Inside a drone's camera ball one part must carry everything. The datum is the ball's centre: x is the tilt axis, y the view, z up. The room inside is a sphere of 58 mm radius, cut off at x = ±52.

- Tilt motor: turning face at x = 35.5, M2.5 threads on a 22 mm circle, leads through its shaft.
- Bearing carrier: flange at x = −35.5, 28.8 mm spigot, four 2.2 mm tapping screws at 18.5 mm radius.
- Zoom camera, 150 g: top face at z = 2, M2 threads at (±17, ±9).
- Thermal camera, 70 g: back at y = −12, M2 threads at x = ±10, z = 26.
- Circuit board above the zoom camera: underside at z = 8, screws at (−22, −5) and (22, 15).
- Shell screws, 2.9 mm, along y at x = ±26.5, z = ±32; the shells clamp 4 mm at y = 0. The rear shell's screw wells are 9 mm across and begin at y = −2.

Each ball must be trimmed to balance about tilt and roll. Rotors turn at 37 to 70 Hz and have two blades, so they shake at that rate and at twice it, 74 to 140 Hz. 200 a year.

Seats face all six ways in a closed ball, which would need a mould with several slides. At 200 a year I print it in PA12 powder, in one piece.

Two side plates, 4.5 mm thick, meet the motor and the bearing carrier. A 2.5 mm shelf joins them. The zoom camera hangs below it, and the thermal camera stands above against a 3 mm wall. The side plates run up and down to four lugs for the shells. Two posts on the shelf carry the board.

The rear shell's wells reach x = ±31, where the side plates' inner faces stand. Shell and cradle are both printed in powder, and each can vary by 0.3 mm, so plain plates would touch the wells and could foul them by 0.6 mm. A groove behind each lug therefore leaves 1 mm round the well, and 3.5 mm of the plate at its deepest.

Balance has three adjustments. The zoom camera's screws sit in slots that give it 1.5 mm each way. A rear wall at y = −31 takes washers, whose number trims tilt. Their screw moves 20 mm sideways in a slot, which trims roll.

The thermal camera's wall would be a free-standing flap, so two 1.5 mm ribs tie it to the rear wall. I estimate the lowest mode at 82 Hz or more. That is above the 70 Hz at which the rotors turn, but it can lie within the 74 to 140 Hz of their blades, so the cradle may resonate in flight. It needs a shake test up to 140 Hz.

The model, in CadQuery:

```python
"""Cradle."""

import math
import cadquery as cq

CLEAR = {2: 2.4, 2.5: 2.9, 3: 3.4, 4: 4.5}  # clearance holes, by thread
BALL_FLAT = 54.5
GM_H = 20
GM_BOLTS_R = 11
CHEEK_X = BALL_FLAT + 1
CRADLE_X, CRADLE_T, CRADLE_R, CRADLE_HOLE = CHEEK_X - GM_H, 4.5, 23, 29
CARRIER_BOLTS_R = 18.5
SHELL_SCREWS, LUG_T = [(x, z) for x in (-26.5, 26.5) for z in (-32, 32)], 4
WELL_D, WELL_GAP = 9, 1  # the rear shell's screw wells, and the room that the side plates leave round them
WINDOWS = [(-19, 40), (26, 30)]
SHELF_Z = 2
SHELF_T = 2.5
THERMAL_W = 28
THERMAL_BACK = -12
ZOOM_SCREWS, ZOOM_SLIDE = [(x, y) for x in (-17, 17) for y in (-9, 9)], 3  # the zoom camera slides in slots, to balance the ball fore and aft
THERMAL_SCREWS = (-10, 10)
THERMAL_WALL_T, THERMAL_WALL_H = 3, 31
THERMAL_RIB_T, THERMAL_RIB_H = 1.5, 12  # two ribs brace the thermal camera's wall, and fall to this height at the trim wall, under its nut
TRIM_AT, TRIM_WALL, TRIM_SLIDE = (0, -31, WINDOWS[1][0]), (32, 3), 20  # the thermal camera's screws are reached through the slot
IMU_AT = (0, 5, 8)
IMU_HOLES = [(-22, -10), (22, 10)]

inner = CRADLE_X - CRADLE_T
plate = (
    cq.Workplane("YZ")
    .rect(12, 73)
    .extrude(CRADLE_T)
    .edges("|X")
    .fillet(3)
    .union(cq.Workplane("YZ").circle(CRADLE_R).extrude(CRADLE_T))
)
shelf = cq.Workplane(origin=(0, -7, SHELF_Z)).box(2 * inner, 56, SHELF_T, centered=(True, True, False))
thermal_wall = cq.Workplane(origin=(0, THERMAL_BACK - THERMAL_WALL_T, SHELF_Z)).box(
    THERMAL_W, THERMAL_WALL_T, THERMAL_WALL_H, centered=(True, False, False)
)
trim_wall = cq.Workplane(origin=(0, TRIM_AT[1], SHELF_Z)).box(
    *TRIM_WALL, TRIM_AT[2] + 6 - SHELF_Z, centered=(True, False, False)
)
cradle = (
    shelf.union(plate.translate((inner, 0, 0)))
    .union(plate.translate((-CRADLE_X, 0, 0)))
    .union(thermal_wall)
    .union(trim_wall)
)

back, front = TRIM_AT[1] + TRIM_WALL[1], THERMAL_BACK - THERMAL_WALL_T
for x in (THERMAL_W / 2 - THERMAL_RIB_T, -THERMAL_W / 2):
    cradle = cradle.union(
        cq.Workplane("YZ")
        .workplane(offset=x)
        .polyline([(back, SHELF_Z), (front, SHELF_Z), (front, SHELF_Z + THERMAL_WALL_H), (back, SHELF_Z + THERMAL_RIB_H)])
        .close()
        .extrude(THERMAL_RIB_T)
    )
cradle = cradle.cut(
    cq.Workplane("XZ", origin=TRIM_AT).slot2D(TRIM_SLIDE + CLEAR[4], CLEAR[4]).extrude(-TRIM_WALL[1])
)

lugs = cq.Workplane("XZ").pushPoints([(x + math.copysign(1, x), z) for x, z in SHELL_SCREWS]).box(10, 9, LUG_T)
lug_holes = cq.Workplane("XZ").pushPoints(SHELL_SCREWS).circle(1.6).extrude(LUG_T / 2, both=True)
# a groove in the side plate, open to the rear
grooves = (
    cq.Workplane("XZ")
    .workplane(offset=LUG_T / 2)
    .pushPoints(SHELL_SCREWS)
    .circle(WELL_D / 2 + WELL_GAP)
    .extrude(6)
)
cradle = cradle.union(lugs).cut(lug_holes).cut(grooves)

imu = cq.Workplane(origin=(IMU_AT[0], IMU_AT[1], SHELF_Z)).pushPoints(IMU_HOLES)
cradle = cradle.union(imu.circle(2.6).extrude(IMU_AT[2] - SHELF_Z))
cradle = cradle.cut(imu.circle(0.85).extrude(IMU_AT[2] - SHELF_Z))

cradle = cradle.cut(
    cq.Workplane(origin=(0, 0, SHELF_Z))
    .pushPoints(ZOOM_SCREWS)
    .slot2D(ZOOM_SLIDE + CLEAR[2], CLEAR[2], 90)
    .extrude(SHELF_T)
)
cradle = cradle.cut(
    cq.Workplane("XZ", origin=(0, THERMAL_BACK, WINDOWS[1][0]))
    .pushPoints([(x, 0) for x in THERMAL_SCREWS])
    .circle(CLEAR[2] / 2)
    .extrude(3, both=True)
)

tilt_seat = cq.Workplane("YZ", origin=(CRADLE_X, 0, 0))
cradle = cradle.cut(tilt_seat.circle(5).extrude(-(CRADLE_T + 11)))
cradle = cradle.cut(tilt_seat.polarArray(GM_BOLTS_R, 45, 360, 4).circle(CLEAR[2.5] / 2).extrude(-CRADLE_T))

carrier = cq.Workplane("YZ", origin=(-CRADLE_X, 0, 0))
cradle = cradle.cut(carrier.circle(CRADLE_HOLE / 2).extrude(CRADLE_T))
cradle = cradle.cut(carrier.polarArray(CARRIER_BOLTS_R, 45, 360, 4).circle(0.85).extrude(CRADLE_T))

result = cradle
```
